The thigh of a 600 g walking robot holds two servos, for hip and knee. This is its front half. Datum in mm: hip axis y 0, z 0; x across from the leg's middle, y up, z forward from the joint with the rear half.
- Knee axis at y −36. Both axes run along x.
- Servos: x ±12, z ±6. They reach 6 beyond their axes and 17 toward each other.
- Pivots on both axes, 7.8 across, run outward from x ±12.4 and must turn freely. Their heads, 11 across, begin at x ±15.2. Stall torque 0.33 N m.
- Forks on both joints begin at x ±15.6. The hip fork's bridge comes within 14.4 of the hip axis, and the shin's cover is 13.7 in front of the knee axis.
- A flat lead, 3.4 × 1.1, joins the servos' front faces between y −13 and −23. On its way it bows out to x −11.3 in the left leg and 11.3 in the right.
- The rear half has seats 3.7 across and 0.9 deep at (0, 8.9) and (0, −44.9), with holes for 1.7 mm screws from behind.
- 40,000 a year; the same piece must serve both legs.

The servos' pivots lie exactly in the joint between the halves, so each half needs only half bores. These draw straight out of an injection mould, and the servos simply lie down in them. ABS with 1.6 mm walls is stiff enough as a closed box.

The outside is round about both axes with a radius of 13 mm. That clears the shin's cover by 0.7 mm and the hip bridge by 1.4 mm as the joints turn. At 30 mm wide, it leaves 0.6 mm to the forks on each side, and 0.2 mm to the pivots' heads.

Inside, two ribs cross each servo, 10.8 mm apart, and press on its case by 0.04 mm. At stall they take 330 / 10.8 = 31 N, and the case can't rock. They stand outside the stretch between the sockets. Only a stop 8 mm wide stands there, between the servos' tails, and the lead passes beside it, where 9.4 mm are open, so the lead has a free way.

Two bosses with 0.9 mm spigots find the rear half's seats and take its screws. The piece is symmetrical across the leg and fits both sides.

CAD program (CadQuery, mm):

```python
"""Thigh front."""

import math
import cadquery as cq

THIGH = 36
WALL, RIB = 1.6, 1.25
DRAFT = 0.6
PLAY = 0.1  # between pieces that are fixed to each other
LEAD_IN = 0.3
CRUSH = 0.04
SERVO_W, SERVO_H = 12, 24
SERVO_TAIL = 17
GEAR_COVER = 11
SEAT = SERVO_H / 2 + PLAY  # the faces that hold the servo along its axis
FLANK = SERVO_W / 2 + PLAY / 2
NIP = SERVO_W / 2 - CRUSH  # ribs that clamp the servo, so that its case can't rock
HOUSING = 15  # half its width
BORE = 8
PILOT = 1.3
BOSS, WELL, SPIGOT = 3.6, 5.6, 0.9
BESIDE = FLANK + WELL / 2 + PLAY / 2  # a screw next to a servo, from its axis
THIGH_R, THIGH_EDGE = 13, 2.2
THIGH_SCREWS = [(0, BESIDE), (0, -THIGH - BESIDE)]


def block(body, boxes, root, tip):
    """Takes ribs or pads out of a body: rectangles (x0, x1, y0, y1) at height root, drawn in by the draft toward tip."""
    for x0, x1, y0, y1 in boxes:
        body = body.cut(
            cq.Workplane("XY", origin=((x0 + x1) / 2, (y0 + y1) / 2, root))
            .rect(abs(x1 - x0), abs(y1 - y0))
            .extrude(tip - root, taper=DRAFT)
        )
    return body


def both_sides(*boxes):
    return [(side * x0, side * x1, y0, y1) for x0, x1, y0, y1 in boxes for side in (-1, 1)]


def post(spots, d, start, end, draft=DRAFT):
    """Round posts or holes, d across at height start, which open by the draft toward end."""
    length = abs(end - start)
    cone = cq.Solid.makeCone(
        d / 2,
        d / 2 + length * math.tan(math.radians(draft)),
        length,
        cq.Vector(0, 0, start),
        cq.Vector(0, 0, math.copysign(1, end - start)),
    )
    return cq.Workplane("XY").pushPoints(spots).eachpoint(lambda loc: cone.moved(loc), True)


def pilots(body, spots, mouth, end, d=PILOT):
    """Cored holes for thread-forming screws, d across half way down, with a lead-in."""
    return (
        body
        .cut(post(spots, d - abs(end - mouth) * math.tan(math.radians(DRAFT)), end, mouth))
        .cut(post(spots, d, mouth + math.copysign(LEAD_IN, end - mouth), mouth, 30))
    )


def bosses(body, spots, z, depth=5.5, d=BOSS, pilot=PILOT):
    """The ends of screw bosses: a spigot below z, with a lead-in, and a pilot hole."""
    spigots = (
        cq.Workplane("XY", origin=(0, 0, z - SPIGOT + LEAD_IN))
        .pushPoints(spots)
        .circle(d / 2)
        .extrude(SPIGOT - LEAD_IN + PLAY)
    )
    tips = post(spots, d - 2 * LEAD_IN * math.tan(math.radians(30)), z - SPIGOT, z - SPIGOT + LEAD_IN, 30)
    return pilots(body.union(spigots).union(tips), spots, z - SPIGOT, z + depth, pilot)


def barrel(radius, length, edge, inset=0):
    """Half a leg housing: round about the axes at y = 0 and -length."""
    r = radius - inset
    plan = (
        cq.Workplane("XY", origin=(0, -length / 2, 0))
        .rect(2 * (HOUSING - inset), length + 4 * radius - 2 * inset)
        .extrude(radius + 1, taper=DRAFT)
    )
    return (
        cq.Workplane("YZ", origin=(0, -length / 2, 0))
        .slot2D(length + 2 * r, 2 * r)
        .extrude(HOUSING + 1, both=True)
        .intersect(plan)
        .edges()
        .filter(lambda e: abs(e.Center().x) > 1 and e.Center().z > 1)
        .fillet(max(edge - inset, 0.5))
    )


def thigh_body(inset=0):
    return barrel(THIGH_R, THIGH, THIGH_EDGE, inset)


def bed(body, y, tail, top):
    """Takes ribs and two bearing saddles out of a room, for a servo that lies along x at y, its tail to that side."""
    body = block(body, [(-HOUSING, HOUSING, y + tail * along - RIB / 2, y + tail * along + RIB / 2) for along in (-2, 8.8)], top, NIP)
    body = block(body, both_sides((SEAT - 0.1, HOUSING, y - GEAR_COVER / 2, y + GEAR_COVER / 2)), top, 0)
    return block(body, [(-RIB / 2, RIB / 2, y - tail * FLANK, y - tail * HOUSING)], top, 0)


room = thigh_body(WALL)
room = bed(room, 0, -1, THIGH_R)
room = bed(room, -THIGH, 1, THIGH_R)
room = block(room, [(-4, 4, -THIGH + SERVO_TAIL, -SERVO_TAIL)], THIGH_R, 0)  # between the servos
room = room.cut(post(THIGH_SCREWS, BOSS, 0, THIGH_R))
room = block(room, [(-1.6, 1.6, y, y + math.copysign(5, y)) for _, y in THIGH_SCREWS], THIGH_R, 0)

cross_bores = (
    cq.Workplane("YZ")
    .pushPoints([(0, 0), (-THIGH, 0)])
    .circle(BORE / 2)
    .extrude(HOUSING + 1, both=True)
)
half = thigh_body().cut(room).cut(cross_bores)
half = bosses(half, THIGH_SCREWS, 0)

result = half
```
